- Holds a small camera at its distance from the frame of a robot gripper.
- Datum: the gripper's axis. The frame's flat face is 12 from it and the camera's back is 26 from it, parallel.
- The frame's beam is 10 high. On its middle line are two M3 threads, 6 to each side of the centre. The camera has through holes in line with them.
- The camera weighs 35 g and gives off 2.5 W, which should flow into the frame.
- It moves with the arm and must not shift in a bump, as the picture is calibrated.
- 200 a year.

The gap is 26 - 12 = 14 mm, and heat has to cross it. A solid block of 6061 does that best: 14 mm of length and 198 mm² of section give 0.42 K/W, so 2.5 W costs about 1 K. A plastic block would insulate the camera.

The block is 22 wide and 10 high, as high as the beam. That leaves 3.3 mm of metal beside and above each hole. The two faces against frame and camera are milled, since they set the camera's distance and angle.

Two clear holes of 3.4 let long M3 screws run through camera and block into the frame. The screws clamp all three together, and the block needs no threads of its own. The corners are rounded by 2. The load is tiny, so nothing else shapes it.

The model, in FreeCAD:

```python
"""Camera bracket."""

import FreeCAD as App
import Part
from FreeCAD import Vector

CLEAR = {2.5: 2.9, 3: 3.4, 4: 4.5, 5: 5.5, 6: 6.6, 8: 9}  # ISO 273
FRAME_X = 12
BEAM_TOP = -57
BEAM_END = -67
BEAM_Z = (BEAM_TOP + BEAM_END) / 2
CAMERA_BACK = -26
CAMERA_SCREW_Y = 6

thickness = -FRAME_X - CAMERA_BACK

block = Part.makeBox(thickness, 22, BEAM_TOP - BEAM_END, Vector(CAMERA_BACK, -11, BEAM_END))
long_edges = [e for e in block.Edges if abs(e.BoundBox.XLength - thickness) < 0.01]
bracket = block.makeFillet(2, long_edges)

for y in (CAMERA_SCREW_Y, -CAMERA_SCREW_Y):
    bore = Part.makeCylinder(CLEAR[3] / 2, thickness, Vector(-FRAME_X, y, BEAM_Z), Vector(-1, 0, 0))
    bracket = bracket.cut(bore)

result = bracket
Part.show(result)
```
